In a robotic finger, one small link bends the fingertip as the finger folds. It lies flat beside the finger plates and is in plain view.

What it has to meet:
- two parallel pins, 28 mm apart, one on the first finger member and one on the fingertip;
- each pin a steel shoulder, 2.96 mm in diameter and 1.5 mm long, between a 5 mm washer and a 4 mm screw head, with a film of silicone grease from assembly;
- free turning on both pins with the screws tight;
- 28 N, push or pull, when the servo stalls;
- indoor use without regular oiling;
- 900 a year.

The shoulders are 1.5 mm long, so I take 1.2 mm sheet and keep 0.3 of side play. The material is aluminium 7075: light, and hard enough for an eye that turns on greased steel. Dry, it would score. The pressure there is low, 28/(3 × 1.2) = 8 MPa.

The link is a strip 4.6 mm wide with round ends, laser-cut and then tumbled to take off the edges. A laser-cut hole isn't round enough for a bearing, so both eyes are reamed to 3 mm. That gives 0.04 on the shoulder and leaves 0.8 mm of wall. Each eye is chamfered 0.2 on the side where the shoulder enters.

The strip is bowed 4 mm to one side. At 28 N the bow adds 112 N mm of bending, about 27 MPa, and the direct load adds 5. The alloy bears about 500.

The model, in CadQuery:

```python
"""Tip link."""

import math
import cadquery as cq

LINK_T = 1.2  # aluminium
EYE_HOLE, EYE_CHAMFER = 3, 0.2
length, width = 28, 4.6
bend_x, bend_y, bend_r = 14, -7.5, 26

half = width / 2
slope = math.atan2(-bend_y, bend_x)
s, c = math.sin(slope), math.cos(slope)
centre_y = bend_y + bend_r / c  # of the bend's arcs
outer, inner = bend_r + half, bend_r - half

result = (
    cq.Workplane("XY")
    .moveTo(-half * s, -half * c)
    .lineTo(bend_x - outer * s, centre_y - outer * c)
    .threePointArc((bend_x, centre_y - outer), (bend_x + outer * s, centre_y - outer * c))
    .lineTo(length + half * s, -half * c)
    .threePointArc((length + half * c, half * s), (length - half * s, half * c))
    .lineTo(bend_x + inner * s, centre_y - inner * c)
    .threePointArc((bend_x, centre_y - inner), (bend_x - inner * s, centre_y - inner * c))
    .lineTo(half * s, half * c)
    .threePointArc((-half * c, half * s), (-half * s, -half * c))
    .close()
    .extrude(LINK_T)
    .faces(">Z")
    .workplane(origin=(0, 0, 0))
    .pushPoints([(0, 0), (length, 0)])
    .cskHole(EYE_HOLE, EYE_HOLE + 2 * EYE_CHAMFER, 90)
)
```
